- Middle body section of a robot joint; holds the motor's stator and the shaft's front bearing. 1,500 a year.
- Datum: front face z = 0, rear positive; angles from +x.
- Gear flange on the front face: bore Ø40, 2.8 deep; eight M2 on Ø47 from 38.75°, reaching 4 mm in; Ø2.5 dowel at 27.5°. Grease must stay in; O-ring 41 × 1.
- Bearing 20 × 27 × 4, front at z = 1.3, held by a Ø37.36 plate with four M2 on Ø31.5 at 45°.
- Stator Ø38, z = 10 to 16.3; coils Ø33.6, 3 mm longer each end. Five leads, up to Ø1.1, leave rearward at +x, radius 21.3.
- Rear housing: face z = 20, bore Ø49, 1.5 deep; three M2 on Ø43 at 52°, 172°, 292°; dowel at 184°.
- Arm shell Ø52: eight radial M2.5 at z = 7, from 5°.
- Motor torque 0.16 N m. Gear and bearing must be coaxial.

The gear has to run true to the shaft, so the front spigot, rear spigot and bearing seat are turned in one chucking, from 6061 bar. Both spigots have 0.01 mm of clearance on the diameter. Milling, drilling and anodising follow, with the seats masked.

The plate's recess ends at z = 1.5, so the bearing stands 0.2 mm proud and the plate is sure to clamp its outer ring. Flange sealant fills the gap that this leaves under the plate, and thread locker seals its four screw holes, which run through to the motor; without them grease could creep past. A Ø25 lip backs the bearing. The stator rests on a shoulder at z = 10, in a 38.06 mm bore that leaves room for adhesive.

The O-ring's groove is 0.8 mm deep, which squeezes the 1 mm cord by a fifth. From the rear, three curved slots, 3.2 mm wide and 9.5 deep, take out weight and leave 1.07 mm of wall round the stator. A 9 mm notch joins the stator's bore to the slot at +x, for the leads. The slots stop at z = 12, clear of the radial threads, and leave solid metal for the three rear screws and the dowel.

CAD program (CadQuery, mm):

```python
"""Motor housing."""

import math
import cadquery as cq

BODY_D = 52
OUTPUT_PROUD = 7  # output face to fixed face
FRONT_RING_L, REAR_RING_L, FLANGE_L = 8.5, 5, 1.5  # output bearing's outer ring, the ring behind it, flexspline flange
MOTOR_L = 20
Z_SPLIT = OUTPUT_PROUD + FRONT_RING_L
Z_FLANGE = Z_SPLIT + REAR_RING_L
Z_MOTOR = Z_FLANGE + FLANGE_L
EDGE = 0.2  # broken edges and seams
LEAD_IN = 0.3  # chamfer at every seat and spigot
SNUG = 0.01  # comes off each spigot that centres the wave generator in the gear (H6/h5): 0.017 off centre in all
BOND = 0.06  # glue gap on the diameter
PITCH = {1.6: 0.35, 2: 0.4, 2.5: 0.45}  # ISO 261 coarse threads
DRILL_POINT = 118
SEAM_GAP = 0.1  # keeps a second pair of faces from bearing
DOWEL_D = 2.5
DOWEL_PRESS = 0.02
DOWEL_DEPTH, DOWEL_DRILL, DOWEL_RUN_OUT = 2.5, 2.3, 0.4  # reamed depth, pilot drill and what it goes deeper
SPIGOT_D = 49  # joins motor housing, brake housing and cover
FIXED_PCD = 47
SIDE_ANGLES = [5 + 45 * k for k in range(8)]  # the radial holes in the motor housing
FIXED_ANGLES = [a + 11.25 for a in SIDE_ANGLES]  # a quarter of their pitch on
REDUCER_SCREW_ANGLES = [a + 22.5 for a in FIXED_ANGLES]
REDUCER_DOWEL_ANGLE = FIXED_ANGLES[0] + 11.25
FLEX_PILOT_D = 40
STATOR_D = 38
FRONT_BEARING = (20, 27, 4)  # 6704
FRONT_SPIGOT_L, REAR_SPIGOT_L = 2.3, 1.5
PLATE_D, PLATE_SEAT = 37.4, 1.3  # recess for the bearing plate
CLAMP_GAP = 0.2  # the front bearing stands proud of the recess, so that the plate bears on its outer ring
PLATE_FLOOR = PLATE_SEAT + CLAMP_GAP
LIP_D, LIP_L = 25, 0.9  # behind the front bearing
WINDING_ROOM_D, STATOR_SEAT = 36, 10
FACE_GROOVE_D = 40.3
FACE_GROOVE_W = 1.5
FACE_GROOVE = 0.8
SIDE_HOLES_Z, SIDE_THREAD_L, SIDE_SINK_D = 22, 2.5, 3  # eight radial M2.5; height from the gear's fixed front face, 15 ahead of z = 0
REDUCER_THREAD_L, JOIN_THREAD_L = 4.8, 6
JOIN_PCD = 43
JOIN_DOWEL_ANGLE = 184
JOIN_ANGLES = [52 + 120 * k for k in range(3)]
SLOT_PCD, SLOT_W, SLOT_DEPTH = 43.4, 3.2, 9.5  # lightening slots, which also pass the leads
SLOT_ARCS = [(-54, 34), (66, 154), (198, 274)]
LEAD_NOTCH_W, LEAD_NOTCH_DEPTH = 9, 5  # from the stator's bore into the slot at +x
PLATE_PCD = 31.5
PLATE_ANGLES = [45 + 90 * k for k in range(4)]


def polar(radius, angle, z=0):
    return (radius * math.cos(math.radians(angle)), radius * math.sin(math.radians(angle)), z)


def circle_of(pcd, angles, z=0):
    return [polar(pcd / 2, a, z) for a in angles]


def from_below(points):
    return [cq.Location(p, (1, 0, 0), 180) for p in points]


def from_above(points):
    return [cq.Location(p) for p in points]


def chamfered(outline):
    """The points (diameter, height) of a turned outline, with its chamfers cut."""
    points = []
    for k, (d, z, *size) in enumerate(outline):
        if not size:
            points.append((d, z))
            continue
        for next_d, next_z, *_ in (outline[k - 1], outline[(k + 1) % len(outline)]):
            share = size[0] / math.hypot((next_d - d) / 2, next_z - z)
            points.append((d + share * (next_d - d), z + share * (next_z - z)))
    return points


def turned(points):
    """The solid turned about z from a half section of points (radius, height)."""
    return cq.Workplane("XZ").polyline(points).close().revolve(360, (0, 0, 0), (0, 1, 0))


def plain(d, low, high, edge=0):
    """A straight outline, with both ends chamfered if an edge is given."""
    return [(d, z, edge) if edge else (d, z) for z in (low, high)]


def tap_drill(size):
    return round(size - PITCH[size], 2)


def tap_drill_depth(size, depth):
    return depth + 3 * PITCH[size]


def blind_hole(d, depth, pilot, pilot_depth):
    """A tapped or reamed hole of diameter d, with the rest of its pilot hole and the drill's point under it."""
    point = pilot / 2 / math.tan(math.radians(DRILL_POINT / 2))
    outline = [(0, 0), (d / 2, 0), (d / 2, -depth), (pilot / 2, -depth), (pilot / 2, -pilot_depth), (0, -pilot_depth - point)]
    return turned(outline).val()


def tapped_hole(size, depth):
    return blind_hole(size, depth, tap_drill(size), tap_drill_depth(size, depth))


def dowel_hole():
    return blind_hole(DOWEL_D - DOWEL_PRESS, DOWEL_DEPTH, DOWEL_DRILL, DOWEL_DEPTH + DOWEL_RUN_OUT)


def drilled(body, hole, locations):
    """The body with the hole cut at each location."""
    for location in locations:
        body = body.cut(cq.Workplane(obj=hole.moved(location)))
    return body


MOTOR_HOUSING_OUTSIDE = [(FLEX_PILOT_D - SNUG, -FRONT_SPIGOT_L, LEAD_IN), (FLEX_PILOT_D - SNUG, 0), *plain(BODY_D, 0, MOTOR_L - SEAM_GAP, EDGE),
                         (SPIGOT_D - SNUG, MOTOR_L - SEAM_GAP), (SPIGOT_D - SNUG, MOTOR_L + REAR_SPIGOT_L, LEAD_IN)]
MOTOR_HOUSING_INSIDE = [(PLATE_D, -FRONT_SPIGOT_L, LEAD_IN), (PLATE_D, PLATE_FLOOR), (FRONT_BEARING[1], PLATE_FLOOR, LEAD_IN),
                        (FRONT_BEARING[1], PLATE_SEAT + FRONT_BEARING[2]), *plain(LIP_D, PLATE_SEAT + FRONT_BEARING[2], PLATE_SEAT + FRONT_BEARING[2] + LIP_L),
                        *plain(WINDING_ROOM_D, PLATE_SEAT + FRONT_BEARING[2] + LIP_L, STATOR_SEAT), (STATOR_D + BOND, STATOR_SEAT),
                        (STATOR_D + BOND, MOTOR_L + REAR_SPIGOT_L, LEAD_IN)]
SIDE_HOLE_HEIGHT = OUTPUT_PROUD + SIDE_HOLES_Z - Z_MOTOR


def arc_slots(z=0):
    slots = cq.Workplane("XY", origin=(0, 0, z))
    middle, inner, outer = SLOT_PCD / 2, (SLOT_PCD - SLOT_W) / 2, (SLOT_PCD + SLOT_W) / 2
    for start, end in SLOT_ARCS:
        halfway = (start + end) / 2
        start_cap = cq.Vector(*polar(middle, start)) + cq.Vector(*polar(SLOT_W / 2, start - 90))
        end_cap = cq.Vector(*polar(middle, end)) + cq.Vector(*polar(SLOT_W / 2, end + 90))
        slots = (
            slots.moveTo(*polar(outer, start)[:2])
            .threePointArc(polar(outer, halfway)[:2], polar(outer, end)[:2])
            .threePointArc((end_cap.x, end_cap.y), polar(inner, end)[:2])
            .threePointArc(polar(inner, halfway)[:2], polar(inner, start)[:2])
            .threePointArc((start_cap.x, start_cap.y), polar(outer, start)[:2])
            .close()
        )
    return slots


top = MOTOR_L + REAR_SPIGOT_L
housing = turned([(d / 2, z) for d, z in chamfered(MOTOR_HOUSING_OUTSIDE + MOTOR_HOUSING_INSIDE[::-1])])

# O-ring groove round the spigot
housing = housing.cut(
    cq.Workplane("XY").circle(FACE_GROOVE_D / 2 + FACE_GROOVE_W).circle(FACE_GROOVE_D / 2).extrude(FACE_GROOVE)
)
housing = housing.cut(arc_slots(top).extrude(-SLOT_DEPTH))
housing = housing.cut(
    cq.Workplane("XY", origin=(WINDING_ROOM_D / 2 - 1, 0, top - LEAD_NOTCH_DEPTH))
    .box((SLOT_PCD - WINDING_ROOM_D) / 2 + 1, LEAD_NOTCH_W, LEAD_NOTCH_DEPTH, centered=(False, True, False))
)

housing = drilled(housing, tapped_hole(2, REDUCER_THREAD_L), from_below(circle_of(FIXED_PCD, REDUCER_SCREW_ANGLES)))
housing = drilled(housing, dowel_hole(), from_below([polar(FIXED_PCD / 2, REDUCER_DOWEL_ANGLE)]))
housing = housing.cut(cq.Workplane("XY").pushPoints(circle_of(PLATE_PCD, PLATE_ANGLES)).circle(2 / 2).extrude(top))
housing = drilled(housing, tapped_hole(2, JOIN_THREAD_L), from_above(circle_of(JOIN_PCD, JOIN_ANGLES, top)))
housing = drilled(housing, dowel_hole(), from_above([polar(JOIN_PCD / 2, JOIN_DOWEL_ANGLE, top)]))

side_locations = [
    cq.Location(cq.Plane(origin=polar(BODY_D / 2, a, SIDE_HOLE_HEIGHT), xDir=(0, 0, 1), normal=polar(1, a))) for a in SIDE_ANGLES
]
side_sink = turned([(0, 0), (SIDE_SINK_D / 2, 0), (0, -SIDE_SINK_D / 2)]).val()
housing = drilled(housing, tapped_hole(2.5, SIDE_THREAD_L), side_locations)
housing = drilled(housing, side_sink, side_locations)

result = housing
```
